A welding robot's frame turns about the z axis, with z 0 at the floor, and carries the shoulder axis, along y at x -150, z 486.5 mm. Lids with the output bearings close its two gear rooms at z 205 and y 102; each room takes two shafts in 46 mm bushes, at x 120, y -92 and x 163, y -33, and at x -168, z 336 and x -239, z 317, and a motor with an 80 mm pilot and four M8 screws on 120 mm, at x 166, y 38, face z 309, and at x -248, z 246.5, face y 28. Peak torques are 1,140 and 1,482 N m; the gears run in oil, a 16 mm cable bundle crosses dry between the axes' 60 mm hollow shafts, and 400 are needed a year, for welding shops.

Two oil rooms at right angles with a dry passage between them would take many tight seams as a weldment, so I cast the frame in one piece, in sand. Ductile iron expands nearly as steel gears do. Aluminium, 40 K warmer, would open the 151 mm centres of the last gears by about 0.06 mm more.

A slanted duct with 9 mm walls leads the cables from one hollow shaft to the other, and its open side lets them be laid and clamped by hand. In each room the bush seats and the seal seat are bored from the lid's face, so they share one setting. The dowel holes are reamed together with the lid, which keeps both ends of each shaft in line.

Above the lower gear room an 8 mm deep pocket keeps air for the warm oil to swell into. Drilled vents let air out above the upper bearings, so that oil reaches them.

CAD program (FreeCAD, mm):

```python
"""Frame."""

import math

import FreeCAD as App
import Part
from FreeCAD import Vector

X, Y, Z = Vector(1, 0, 0), Vector(0, 1, 0), Vector(0, 0, 1)
SHOULDER_OFFSET, SHOULDER_HEIGHT = 150, 486.5
DRAFT = 1
PITCH = {3: 0.5, 4: 0.7, 5: 0.8, 6: 1, 8: 1.25, 10: 1.5, 12: 1.75, 16: 1.5}
SHIM = 0.5
GASKET = 1.6
UNIT1_Z, UNIT2_Y = 151, 156
STAGE1, STAGE2, STAGE3 = (1.25, 22, 92), (1.5, 16, 81), (2.5, 17, 104)  # module, pinion, wheel
SHIFT = {STAGE2[:2]: 0.3, STAGE2[::2]: -0.3, STAGE3[:2]: 0.4, STAGE3[::2]: -0.4}  # profile shift in modules
TUBE_SEAL = (60, 80, 8)
TAPER_BEARING = (17, 40, 13.25)
BUSH = (46, 13)
THROW = 0.1
W_SPLIT = 54
W_CEILING = 106
W_TUBE_END = 124
SHAFT_BOSS = 32
FINAL_SHAFT_ANGLE = {1: -37.5, 2: -97}
MOTOR_AT = {1: (166, 38), 2: (-98, -240)}  # from their axes
MOTOR1_Z, MOTOR2_Y = 309, 28
CASE_RADIUS, CASE_TOP, DECK_Z = 152, 262, 301
CASE_PLAN = [(0, 0, CASE_RADIUS), (0, -38, 150), (158, -90, 98), (246, 90, 10)]
CASE_REAR = [(238, -200), (239.5, -146), (245, -60), (250, 160)]
CASE_SECTION = [(-190, CASE_TOP), (-98, 279), (-97.5, 288), (-93, DECK_Z - 2), (102, DECK_Z + 2), (102, 268), (108, 268), (160, 266)]
CASE_ROOM, PINION_ROOM = [(0, 0, 135), (0, -38, 133), (155, -101, 70), (200, 60, 25)], (96, 222, -86, 82, 20)
AIR_CUSHION, AIR_CUSHION_DEPTH = (-108, 84, -86, 88, 30), 8  # keeps air under the deck for the warm oil to swell into
DRUM_RADIUS, DRUM_Y, DRUM_CONE = 164, 29, (100, 14)
SLAB_PLAN = [(0, 0, DRUM_RADIUS + 1), (-109, -150, 56), (-145, -285, 12), (-53, -285, 12)]
SLAB_ROOM, SLAB_FLOOR_Y = [(0, 0, 147), (-108, -150, 39), (-128, -262, 9), (-58, -262, 9)], 42
DUCT_RADIUS, DUCT_SLANT, DUCT_X, DUCT_Y, DUCT_WALL = 89, 42, (-141, 93), (-96, 102), 9
DUCT_SCREW_CIRCLE = 110
EYE_AT, EYE_RADIUS, EYE_HOLE, EYE_Y = (1, 596), 37, 42, (30, 46)
SIDE_PLUG = (8, -196, 222)
FILLER_PLUG = (MOTOR_AT[1][0], DUCT_Y[1], 280)  # above all the gears of axis 1
BIG_MOTOR = (96, 136, 80, 120, 8, 12)
BIG_MOTOR_FLANGE = 108
BIG_SOCKET_W, BIG_SOCKET_WINDOW = 30, (45, 23, 3)  # how far its sockets lie behind the flange, and the opening round them
MAIN_BUNDLE = 16
A2 = Vector(-SHOULDER_OFFSET, 0, SHOULDER_HEIGHT)
SHOULDER = (A2.x, A2.z)
WAYS = {"x": X, "y": Y, "z": Z}
TURNS = {"x": App.Rotation(Vector(1, 1, 1), 120), "y": App.Rotation(X, 90), "z": App.Rotation()}


def level(axis, at):
    """The sketch plane across an axis: (y, z) across x, (x, z) across y, (x, y) across z."""
    return App.Placement(WAYS[axis] * at, TURNS[axis])


def on(axis, at, spots):
    return [level(axis, at).multVec(Vector(*spot)) for spot in spots]


def polar(radius, angle, about=(0, 0)):
    return (about[0] + radius * math.cos(math.radians(angle)), about[1] + radius * math.sin(math.radians(angle)))


def bolt_circle(d, count, first=0, about=(0, 0)):
    return [polar(d / 2, first + k * 360 / count, about) for k in range(count)]


def path(points, closed=True):
    """The edges from point to point; a third number rounds that corner."""
    corners = []
    for before, point, after in zip(points[-1:] + points[:-1], points, points[1:] + points[:1]):
        p = Vector(*point[:2])
        if len(point) == 2:
            corners.append((p,))
        else:
            radius = point[2]
            a = (Vector(*before[:2]) - p).normalize()
            b = (Vector(*after[:2]) - p).normalize()
            half = a.getAngle(b) / 2
            reach = radius / math.tan(half)
            middle = (a + b).normalize() * (radius / math.sin(half) - radius)
            corners.append((p + a * reach, p + middle, p + b * reach))
    edges = []
    for corner, following in zip(corners, corners[1:] + corners[:1]):
        if len(corner) == 3:
            edges.append(Part.Arc(*corner).toShape())
        edges.append(Part.LineSegment(corner[-1], following[0]).toShape())
    return edges if closed else edges[:-1]


def outline(*points):
    """A polygon; a third number rounds that corner."""
    return Part.Face(Part.Wire(path(points)))


def panel(u0, u1, v0, v1, radius=0):
    return outline(*[(u, v, radius) if radius else (u, v) for u, v in ((u0, v0), (u1, v0), (u1, v1), (u0, v1))])


def square(width, height, radius=0, about=(0, 0)):
    return panel(about[0] - width / 2, about[0] + width / 2, about[1] - height / 2, about[1] + height / 2, radius)


def disc(radius, spot=(0, 0)):
    return Part.Face(Part.Wire(Part.makeCircle(radius, Vector(*spot))))


def hull(*circles):
    """The band round circles (u, v, radius), given counter-clockwise."""
    pairs = list(zip(circles, circles[1:] + circles[:1]))
    normals = [math.degrees(math.atan2(b[1] - a[1], b[0] - a[0]) - math.acos((a[2] - b[2]) / math.dist(a[:2], b[:2]))) for a, b in pairs]
    edges = []
    for k, (a, b) in enumerate(pairs):
        sweep = (normals[k] - normals[k - 1]) % 360
        start, middle, end = [Vector(*polar(a[2], normals[k - 1] + share * sweep, a)) for share in (0, 0.5, 1)]
        edges.append(Part.Arc(start, middle, end).toShape())
        edges.append(Part.LineSegment(end, Vector(*polar(b[2], normals[k], b))).toShape())
    return Part.Face(Part.Wire(edges))


def placed(face, axis, at):
    return face.transformed(level(axis, at).toMatrix())


def pad(face, axis, start, end):
    """Extrudes a sketch along an axis."""
    return placed(face, axis, start).extrude(WAYS[axis] * (end - start))


def drafted(circles, start, end, draft=DRAFT):
    """The band round circles (x, z, radius), extruded toward -y; it narrows toward the end."""
    shrink = (start - end) * math.tan(math.radians(draft))
    if len(circles) == 1:
        u, v, radius = circles[0]
        return Part.makeCone(radius, radius - shrink, start - end, Vector(u, start, v), -Y)
    narrow = [(u, v, radius - shrink) for u, v, radius in circles]
    return Part.makeLoft([placed(hull(*circles), "y", start).OuterWire, placed(hull(*narrow), "y", end).OuterWire], True, True)


def joined(shape, *others):
    for other in others:
        shape = shape.fuse(other)
    return shape.removeSplitter()


def clip_reach(d):
    return d / 2 + (8 if d > 10 else 6.5)


def cutters(spots, way, steps, mouth=0, point=0):
    """Turned tools that sink into the spots against way; steps: (diameter, depth), the widest first."""
    profile, top = [(0, 0)], mouth
    if mouth:
        profile.append((steps[0][0] / 2 + mouth, 0))
    for d, depth in steps:
        profile, top = profile + [(d / 2, -top), (d / 2, -depth)], depth
    profile.append((0, -top - point))
    wire = Part.makePolygon([Vector(r, 0, z) for r, z in profile + profile[:1]])
    tool = Part.Face(wire).revolve(Vector(0, 0, 0), Z, 360)
    return [tool.transformed(App.Placement(Vector(spot), App.Rotation(Z, way)).toMatrix()) for spot in spots]


def drilled(spots, way, *steps):
    return cutters(spots, way, steps, point=0.3 * steps[-1][0])


def tapped(spots, way, screw, depth):
    pitch = PITCH[screw]
    return drilled(spots, way, (screw, depth), (round(screw - pitch + 0.01, 1), depth + 1.5 * pitch))


def match_reamed(spots, way, d, depth):
    """Dowel holes that are drilled and reamed through a lid into its case, with the lid screwed down and mandrels holding their bearing seats in line"""
    return drilled(spots, way, (d, depth), (d - 0.2, depth + 0.5))


def bored(spots, way, *steps):
    """steps: (diameter, depth), the widest first."""
    return cutters(spots, way, steps, mouth=0.5)


def centres(stage):
    return stage[0] * (stage[1] + stage[2]) / 2


def tip(module, teeth):
    return module * (teeth / 2 + 1 + SHIFT.get((module, teeth), 0))


def heading(a, b):
    return math.degrees(math.atan2(b[1] - a[1], b[0] - a[0]))


def train(axis):
    """Where the final shaft and the first shaft of a gear unit stand."""
    final, motor = polar(centres(STAGE3), FINAL_SHAFT_ANGLE[axis]), MOTOR_AT[axis]
    span = math.dist(final, motor)
    aside = math.degrees(math.acos((centres(STAGE2) ** 2 + span ** 2 - centres(STAGE1) ** 2) / (2 * centres(STAGE2) * span)))
    first = polar(centres(STAGE2), heading(final, motor) - aside, final)
    return [final, first]


def bushes(axis):
    """Where each shaft's bushes stand: in the middle of their setting, the throw lies across the line of centres."""
    final, first = SHAFTS[axis]
    return [polar(-THROW, angle, shaft) for shaft, angle in ((final, heading((0, 0), final) + 90), (first, heading(final, first) + 90))]


UNIT = {1: App.Placement(Z * UNIT1_Z, TURNS["z"]), 2: App.Placement(A2 + Y * UNIT2_Y, TURNS["y"])}
SHAFTS = {axis: train(axis) for axis in UNIT}
BUSH_SEATS = {axis: bushes(axis) for axis in UNIT}


def in_unit(axis, w, spots):
    return [UNIT[axis].multVec(Vector(*spot, w)) for spot in spots]


SPLIT1_Z, SPLIT2_Y = UNIT1_Z + W_SPLIT, UNIT2_Y - W_SPLIT
PAN_BOLTS = [polar(143.5, angle) for angle in (65, 100, 135, 168)] + [polar(141.5, angle, (0, -38)) for angle in (202, 225, 250)]
PAN_SCREWS = [(45, -179.5), (135, -179.5), (215, -153), (235, -60), (237, 50), (150, 112)]
GEAR_COVER_SCREWS = [polar(156, angle) for angle in (-30, 10, 50, 90, 130, 170)] + [(-156, -100), (-151, -225), (-118, -284), (-78, -284), (-12, -241), (62, -163)]
CASE_DOWELS = {1: [(90, -179.5), (205, 96)], 2: [polar(156, 70), (-98, -284)]}
BIG_MOTOR_SCREWS = {axis: bolt_circle(BIG_MOTOR[3], 4, 45, MOTOR_AT[axis]) for axis in UNIT}
MOTOR_W = {1: MOTOR1_Z - UNIT1_Z, 2: UNIT2_Y - MOTOR2_Y}
DUCT_SCREWS = bolt_circle(DUCT_SCREW_CIRCLE, 3, 30, SHOULDER)
FRAME_CLAMP = Vector(-42, -32, 392)
FRAME_CLAMP_SCREW = FRAME_CLAMP + Vector(0.8, 0, 0.6) * clip_reach(MAIN_BUNDLE)
MOTOR2_Z = SHOULDER_HEIGHT + MOTOR_AT[2][1]
PLUG1_AT, PLUG2_AT, PLUG2_HOLE = (MOTOR_AT[1][1], MOTOR1_Z + BIG_SOCKET_W), (MOTOR2_Y - BIG_SOCKET_W, MOTOR2_Z), (2, 326)  # y and z
PLUG_HOOD_X, PLUG_HOOD_Z, PLUG_HOOD_WIDTH, PLUG_SILL_X = (97.7, 117.7), (321.5, 360.5), 67, 111.2  # the lid over the plugs of motor 1, and the edge of the sill that it stands on
PLUG_HOOD_SCREWS = [(104.5, PLUG1_AT[0] + side * (PLUG_HOOD_WIDTH + BIG_SOCKET_WINDOW[0]) / 4) for side in (-1, 1)]
POCKET, POCKET_AT, POCKET_Y = (38, 144, 4), (-173, 280), (PLUG2_AT[0] - BIG_SOCKET_WINDOW[1] / 2, 14)  # terminal box of motor 2: its rim, and its face and floor
POCKET_SCREWS = [(POCKET_AT[0], POCKET_AT[1] + side * 65.5) for side in (-1, 1)]
VENT_WAY = Vector(*polar(1, 25), math.tan(math.radians(28))).normalize() * -1  # drillings that let the air out above the upper taper bearings of axis 1
VENTS = [spot + VENT_WAY * 6 for spot in in_unit(1, W_CEILING + TAPER_BEARING[2] + SHIM, [polar(8.5, 25, shaft) for shaft in SHAFTS[1]])]


def gear_case_cuts(axis, out):
    return [bored(in_unit(axis, W_CEILING, [(0, 0)]), out, (TUBE_SEAL[1], 12), (64, 21)),
            bored(in_unit(axis, W_CEILING, BUSH_SEATS[axis]), out, (BUSH[0], TAPER_BEARING[2] + SHIM)),
            tapped(in_unit(axis, W_SPLIT, PAN_BOLTS + PAN_SCREWS if axis == 1 else GEAR_COVER_SCREWS), out, 8, 18),
            match_reamed(in_unit(axis, W_SPLIT, CASE_DOWELS[axis]), out, 8, 14),
            bored(in_unit(axis, MOTOR_W[axis], [MOTOR_AT[axis]]), -out, (BIG_MOTOR[2], 4.6), (38, 23)),
            tapped(in_unit(axis, MOTOR_W[axis], BIG_MOTOR_SCREWS[axis]), -out, 8, 15)]


FRAME_CUTS = [*gear_case_cuts(1, -Z), *gear_case_cuts(2, Y),
              tapped(on("y", DUCT_Y[0], DUCT_SCREWS), -Y, 6, 14), tapped([FRAME_CLAMP_SCREW], -Y, 6, 12),
              tapped([SIDE_PLUG], -Y, 16, 28), tapped([FILLER_PLUG], Y, 16, 24),
              tapped(on("y", POCKET_Y[0], POCKET_SCREWS), -Y, 4, 11.5),
              tapped(on("z", PLUG_HOOD_Z[0], PLUG_HOOD_SCREWS), Z, 5, 12.5), drilled(VENTS, VENT_WAY, (5, 35))]


def duct_plan(shrink=0, foot=DECK_Z - 1):
    """The slanted cable duct from axis 2 down to the deck, seen from the side."""
    r, (front, rear) = DUCT_RADIUS - shrink, (DUCT_X[0] + shrink, DUCT_X[1] - shrink)
    upper, lower = polar(r, 90 - DUCT_SLANT, SHOULDER), polar(r, 270 - DUCT_SLANT, SHOULDER)
    fall = math.tan(math.radians(DUCT_SLANT))
    knee, throat = (rear, upper[1] - (rear - upper[0]) * fall), (front, lower[1] - (front - lower[0]) * fall)
    arc = Part.Arc(Vector(*upper), Vector(*polar(r, 180 - DUCT_SLANT, SHOULDER)), Vector(*lower)).toShape()
    sides = path([lower, (*throat, 36 + shrink), (front, foot), (rear, foot), (*knee, 55 - shrink), upper], closed=False)
    return Part.Face(Part.Wire([arc] + sides))


def slab_room():
    """The oil room of axis 2, eased round its second and first wheel."""
    wheels = [disc(tip(*stage[::2]) + 3, shaft) for stage, shaft in zip((STAGE2, STAGE1), SHAFTS[2])]
    room = joined(*[pad(face, "y", SLAB_FLOOR_Y, SPLIT2_Y) for face in [hull(*SLAB_ROOM)] + wheels])
    for boss in [disc(50)] + [disc(SHAFT_BOSS, shaft) for shaft in SHAFTS[2]] + [square(112, 112, 12, MOTOR_AT[2])]:
        room = room.cut(pad(boss, "y", 40, UNIT2_Y - W_CEILING))
    return room.translated(A2)


def case_room():
    """The oil room of axis 1."""
    bosses = [disc(SHAFT_BOSS, shaft) for shaft in SHAFTS[1]] + [hull(*[(*shaft, 8) for shaft in SHAFTS[1]]), disc(52)]
    pinion_room = pad(panel(*PINION_ROOM), "z", SPLIT1_Z, MOTOR1_Z - 22)
    air_cushion = pad(panel(*AIR_CUSHION), "z", SPLIT1_Z, UNIT1_Z + W_CEILING + AIR_CUSHION_DEPTH)
    for boss in bosses:
        post = pad(boss, "z", SPLIT1_Z - 1, MOTOR1_Z)
        pinion_room = pinion_room.cut(post)
        air_cushion = air_cushion.cut(post)
    return joined(pad(hull(*CASE_ROOM), "z", SPLIT1_Z, UNIT1_Z + W_CEILING), pinion_room, air_cushion)


def duct_room():
    """The dry cable duct between the two oil rooms"""
    room = joined(
        pad(duct_plan(DUCT_WALL, DECK_Z + 8), "y", DUCT_Y[0], 30),
        pad(panel(-120, DUCT_X[1] - DUCT_WALL, -84, 30, 10), "z", UNIT1_Z + W_TUBE_END + 2, 340),
        pad(outline((-60, 277), (84, 277), (84, 385, 20), (30, 435, 8), (5, 385), (-60, 322, 8)), "y", 10, 90),
        pad(square(*BIG_SOCKET_WINDOW, PLUG1_AT), "x", 70, MOTOR_AT[1][0] - BIG_MOTOR_FLANGE / 2),
        pad(square(POCKET[0] - 11, POCKET[1] - 26, 5, POCKET_AT), "y", *POCKET_Y),
        pad(square(2 * BIG_SOCKET_WINDOW[1], BIG_SOCKET_WINDOW[0], 3, (POCKET_Y[0], MOTOR2_Z)), "x", POCKET_AT[0], POCKET_AT[0] - POCKET[0] / 2),
        pad(disc(11, PLUG2_HOLE), "x", POCKET_AT[0], -110),
    )
    for spot in DUCT_SCREWS:  # posts of the cover's screws
        room = room.cut(drafted([(*spot, 12)], 31, DUCT_Y[0] - 1))
    return room.cut(drafted([(FRAME_CLAMP.x, FRAME_CLAMP.z, 10), (FRAME_CLAMP_SCREW.x, FRAME_CLAMP_SCREW.z, 10)], 31, FRAME_CLAMP_SCREW.y))


def eye():
    plate = drafted([(*EYE_AT, EYE_RADIUS), (-110, 619, 20), (-11, 505, 20)], EYE_Y[1], EYE_Y[0], 2)
    return plate.cut(drafted([(*EYE_AT, EYE_HOLE / 2 - 0.6)], EYE_Y[1], EYE_Y[0], -2))


def frame_skin():
    case = pad(hull(*CASE_PLAN), "z", SPLIT1_Z, DECK_Z + 5)
    case = case.common(pad(outline((-200, 160), (-200, -200), *CASE_REAR), "z", SPLIT1_Z, DECK_Z + 5))
    case = case.common(pad(outline((160, SPLIT1_Z), (-190, SPLIT1_Z), *CASE_SECTION), "x", -200, 260))
    case = case.cut(pad(panel(-160, DUCT_X[0], -120, 120), "z", 270, DECK_Z + 5))
    duct = [placed(duct_plan(foot=270), "y", DUCT_Y[0]).OuterWire, placed(duct_plan(-3.5, 270), "y", DUCT_Y[1]).OuterWire]
    sides = [PLUG1_AT[0] + side * (PLUG_HOOD_WIDTH / 2 + 1) for side in (-1, 1)]  # sill and gasket land of the plug hood
    return joined(
        case,
        pad(outline((-151.5, -8), (-100, -8), (-100, DUCT_Y[1]), (-154, DUCT_Y[1])), "z", SPLIT1_Z, 270),
        Part.makeLoft(duct, True, True),
        drafted(SLAB_PLAN, SPLIT2_Y, DRUM_Y + 1).translated(A2),
        Part.makeCone(DRUM_CONE[0], DRUM_RADIUS - 1, DRUM_Y + 1 - DRUM_CONE[1], A2 + Y * DRUM_CONE[1], Y),
        pad(square(108, 108, 8, MOTOR_AT[2]), "y", DRUM_Y + 1, MOTOR2_Y).translated(A2),
        pad(outline((111.5, -21), (225, -21), (227.5, DUCT_Y[1]), (111.5, DUCT_Y[1])), "z", DECK_Z - 5, MOTOR1_Z),
        eye(),
        pad(panel(*sides, DECK_Z - 5, PLUG_HOOD_Z[0]), "x", DUCT_X[1] - 2, PLUG_SILL_X),
        pad(panel(*sides, DECK_Z - 5, MOTOR1_Z), "x", PLUG_SILL_X, PLUG_SILL_X + 1),
        pad(panel(*sides, PLUG_HOOD_Z[0], PLUG_HOOD_Z[1] + 1), "x", DUCT_X[1] - 2, PLUG_HOOD_X[0] - GASKET),
        pad(square(*POCKET, POCKET_AT), "y", POCKET_Y[0], DRUM_Y + 2),
        pad(square(22, POCKET[1], 0, (DUCT_X[0] - 9, POCKET_AT[1])), "y", POCKET_Y[0] + 5, DRUM_Y + 2),
        drafted([(*SIDE_PLUG[::2], 15)], -180, SIDE_PLUG[1], 2),
    )


def frame_casting():
    casting = frame_skin()
    for room in (duct_room(), case_room(), slab_room()):
        casting = casting.cut(room)
    return casting


frame = frame_casting()
for tools in FRAME_CUTS:
    frame = frame.cut(tools)

result = frame.removeSplitter()
Part.show(result)
```
